An air filter and its prefilter, together 184 × 120 mm, must be pressed evenly against a foam seal in a cabinet's air intake; this part does the pressing, and comes off at each filter change. Positions are from the filter's centre. Four hexagon posts with M5 threads end level with the prefilter's face, at 102 mm to each side and 40 mm up and down. The seal, and the filters' solid rim, are 16 mm wide. Squeezing the foam takes about 250 N. The part is put in through a window of 226 × 128 mm, and a guide's floor lies 60.4 mm below the centre. 120 a year, in air that may carry peroxide vapour.

It is a flat frame, laser-cut from 2 mm stainless 304.

Its opening, 152 × 88 mm, follows the inside of the filters' 16 mm rim, so it presses on solid material and covers none of the medium. The outside is 218 × 120 mm. That leaves 4 mm on every side in the window, and 0.4 mm above the guide's floor.

The posts stand 10 mm outside the filter's edge, so the frame's ends must bridge that gap. They are 33 mm wide and 120 mm high. The filter's stiff case hands most of the thrust to them: 125 N at about 18 mm from the screws, on a section modulus of 80 mm³, gives some 28 MPa.

The posts' ends set how far the foam is squeezed, so the screws are simply driven home. Their holes are 5.5 mm.

The model, in FreeCAD:

```python
"""Filter clamp, drawn lying flat about the filter's centre line: x runs across, y is up in the cabinet, and z = 0 is the face on the prefilter."""

import FreeCAD as App
import Part
from FreeCAD import Vector


def corners(x, y):
    return [(i * x, j * y) for j in (-1, 1) for i in (-1, 1)]


SHEET = 2  # thickness of the frame
FOAM_W = 16
FILTER_W = 184
FILTER_H = 120
FILTER_RIM = FOAM_W
FILTER_SCREWS = corners(102, 40)
CLEAR = {3: 3.4, 4: 4.5, 5: 5.5, 6: 6.6, 8: 9, 12: 12.5}  # clearance holes


def disc(d, z0, z1, at=((0, 0),)):
    return [Part.makeCylinder(d / 2, z1 - z0, Vector(x, y, z0)) for x, y in at]


def rounded(w, h, r, t):
    box = Part.makeBox(w, h, t, Vector(-w / 2, -h / 2, 0))
    upright = [e for e in box.Edges if e.BoundBox.ZLength > t / 2]
    return box.makeFillet(r, upright)


clamp = rounded(2 * FILTER_SCREWS[-1][0] + 14, FILTER_H, 4, SHEET)
clamp = clamp.cut(rounded(FILTER_W - 2 * FILTER_RIM, FILTER_H - 2 * FILTER_RIM, 3, SHEET))
clamp = clamp.cut(disc(CLEAR[5], 0, SHEET, FILTER_SCREWS))

result = clamp
Part.show(result)
```
